We need the long upright member that ties one side of the robot's welded steel base together, 600 a year. Datum: the floor under the drive axle, x to the rear, z up.

- It stands on the floor plate at z 50, from the front bulkhead at x -508 to the rear bulkhead at x 332.
- Covers rest on it at z 180 ahead of x -100, and at z 233 behind x -68.
- A wheel drive passes through it at x 0, z 95. Its flange is 136 in diameter and rises 6.
- The wheel's swing arm hangs on 16 mm pins at (-250, 75) and (-125, 110). The first puts 4 kN on this part.
- A mast column stands against its inner side from x 115 to 330 and can lean on it with 860 N m, sideways.
- Between column and tyre there are 23 mm.
- Leads to the wheel, column and aerial must pass.
- On one side of the robot the aerial stands on its top edge at x 95, on an M8 stud.

Everything here lies in one plane, so I cut it from 18 mm S235 plate, which welds well and leaves 5 of the 23 mm for shims and clearance. The top edge steps from 180 to 233 to carry both covers, with tapped holes for their screws.

An arch 160 wide, with its top at z 178, lets the wheel drive through: the flange reaches z 169 when it rises. Above it 55 mm of plate stays, so the girder runs in one piece across the bay.

The column is held by six M10 screws in three rows, spread over 120 mm. The 860 N m then puts 7.2 kN on an outer row, 3.6 kN on each screw.

With square edges the plate couldn't be welded properly beside the column. That stands only 2 mm away, which leaves no room for a fillet inside, and at the rear end the outer face lies flush with the end of the bulkhead. So the foot behind the arch and the rear end have a 6 mm bevel at 45 degrees, which takes the weld within the plate's thickness. It is on both faces, so that one piece still serves both sides of the robot, and 6 mm of square edge stays between to set the plate on. The welds that face the column are ground flush.

Welding moves the plate, so the two 16 mm pin holes are reamed in the finished chassis, in line with the wall behind. At 4 kN the pivot bears on its hole with only 14 MPa. Two 20 mm holes and one of 13 pass the leads.

The model, in OpenSCAD:

```openscad
// Girder.

$fn = 96;
eps = 0.01;

FLOOR_Z = [25, 50];
COVER_WALL = 3;
FRONT_TOP = 183;
DECK_TOP = 235;
PANEL_T = 2;
GIRDER_Y = [432, 450];
WELD_BEVEL = 6;  // at 45 degrees, where a fillet has no room
BULKHEAD_X = [332, 344];
FRONT_WALL_X = [-508, -496];
GIRDER_MID = (GIRDER_Y[0] + GIRDER_Y[1]) / 2;
PIVOT = [-250, 75];
STOP_PIN = [-125, 110];
PIN_D = 16;
PIN_LEAD_IN = 0.5;
AERIAL = [95, GIRDER_MID];
AERIAL_LEAD_Z = 212;
AERIAL_LEAD_D = 13;
AERIAL_STUD_D = 8;
WHEEL_LEAD_WAY = [98, 186];
GROMMET_D = 20;
COLUMN_DUCT_X = [121, 137.5];  // cable way
FOOT_X = [185, 275];
FOOT_Z_ROWS = [80, 140, 200];
FOOT_SCREW_D = 10;
FRONT_DUCT_INLET = [(COLUMN_DUCT_X[0] + COLUMN_DUCT_X[1]) / 2, 170];
ARCH_X = 80;
ARCH_TOP = 178;
ARCH_R = 60;

// Screw size, value
PITCH = [[4, 0.7], [5, 0.8]];
TAP_DRILL = [[4, 3.3], [5, 4.2]];
CLEARANCE = [[8, 9], [10, 11]];

TOP = FLOOR_Z[1];
FRONT_COVER_SCREW_X = [-490, -150];
PANEL_TOP_SCREW_X = [-40, 40, 300];

front = FRONT_TOP - COVER_WALL;
rear = DECK_TOP - PANEL_T;
thickness = GIRDER_Y[1] - GIRDER_Y[0];

module arch() {
    hull() {
        for (side = [-1, 1])
            translate([side * (ARCH_X - ARCH_R), ARCH_TOP - ARCH_R])
                circle(ARCH_R, $fn = 240);
        translate([-ARCH_X, TOP - 1])
            square([2 * ARCH_X, 1]);
    }
}

module profile() {
    difference() {
        polygon([
            [FRONT_WALL_X[0], TOP], [BULKHEAD_X[0], TOP], [BULKHEAD_X[0], rear],
            [-68, rear], [-100, 200], [-100, front], [FRONT_WALL_X[0], front]
        ]);
        arch();
    }
}

// Places its children at [x, z] on the outer face, with z into the girder
module across(centres) {
    for (c = centres)
        translate([c[0], GIRDER_Y[1], c[1]])
            rotate([90, 0, 0])
                children();
}

module bores(centres, d) {
    across(centres)
        translate([0, 0, -eps])
            cylinder(d = d, h = thickness + 2 * eps);
}

// A bore with both mouths chamfered
module pin_bore(d, c) {
    r = d / 2;
    rotate_extrude()
        polygon([
            [0, -eps], [r + c + eps, -eps], [r, c],
            [r, thickness - c], [r + c + eps, thickness + eps], [0, thickness + eps]
        ]);
}

// Sections of the bevels at both faces: y across the girder, then inwards from its edge
module bevel_sections() {
    for (side = [[GIRDER_Y[0], -1], [GIRDER_Y[1], 1]])
        translate([side[0], 0])
            scale([side[1], 1])
                polygon([[eps, -eps], [eps, WELD_BEVEL + eps], [-WELD_BEVEL - eps, -eps]]);
}

// A blind thread whose hole ends in the drill's point
module tap_blind(d, length, grip) {
    thread = ceil(length - grip + 2 * lookup(d, PITCH));
    depth = thread + ceil(3 * lookup(d, PITCH));
    drill = lookup(d, TAP_DRILL);
    rotate_extrude()
        polygon([
            [0, eps], [0, -depth - 0.3 * drill], [drill / 2, -depth],
            [drill / 2, -thread], [d / 2, -thread], [d / 2, eps]
        ]);
}

difference() {
    translate([0, GIRDER_Y[1], 0])
        rotate([90, 0, 0])
            linear_extrude(thickness)
                profile();

    across([PIVOT, STOP_PIN])
        pin_bore(PIN_D, PIN_LEAD_IN);

    // Weld bevels on the foot behind the arch and on the rear end
    translate([ARCH_X - eps, 0, TOP])
        rotate([90, 0, 90])
            linear_extrude(BULKHEAD_X[0] - ARCH_X + 2 * eps)
                bevel_sections();
    translate([BULKHEAD_X[0], 0, TOP - eps])
        rotate([0, 0, 90])
            linear_extrude(rear - TOP + 2 * eps)
                bevel_sections();

    bores([FRONT_DUCT_INLET, WHEEL_LEAD_WAY], GROMMET_D);
    bores([[AERIAL[0], AERIAL_LEAD_Z]], AERIAL_LEAD_D);
    bores([for (x = FOOT_X, z = FOOT_Z_ROWS) [x, z]], lookup(FOOT_SCREW_D, CLEARANCE));

    // Aerial stud, down into its lead's bore
    translate([AERIAL[0], AERIAL[1], AERIAL_LEAD_Z])
        cylinder(d = AERIAL_STUD_D, h = rear - AERIAL_LEAD_Z + eps);

    for (x = FRONT_COVER_SCREW_X)
        translate([x, GIRDER_MID, front])
            tap_blind(5, 12, COVER_WALL);
    for (x = PANEL_TOP_SCREW_X)
        translate([x, GIRDER_MID, rear])
            tap_blind(4, 8, PANEL_T);
}
```
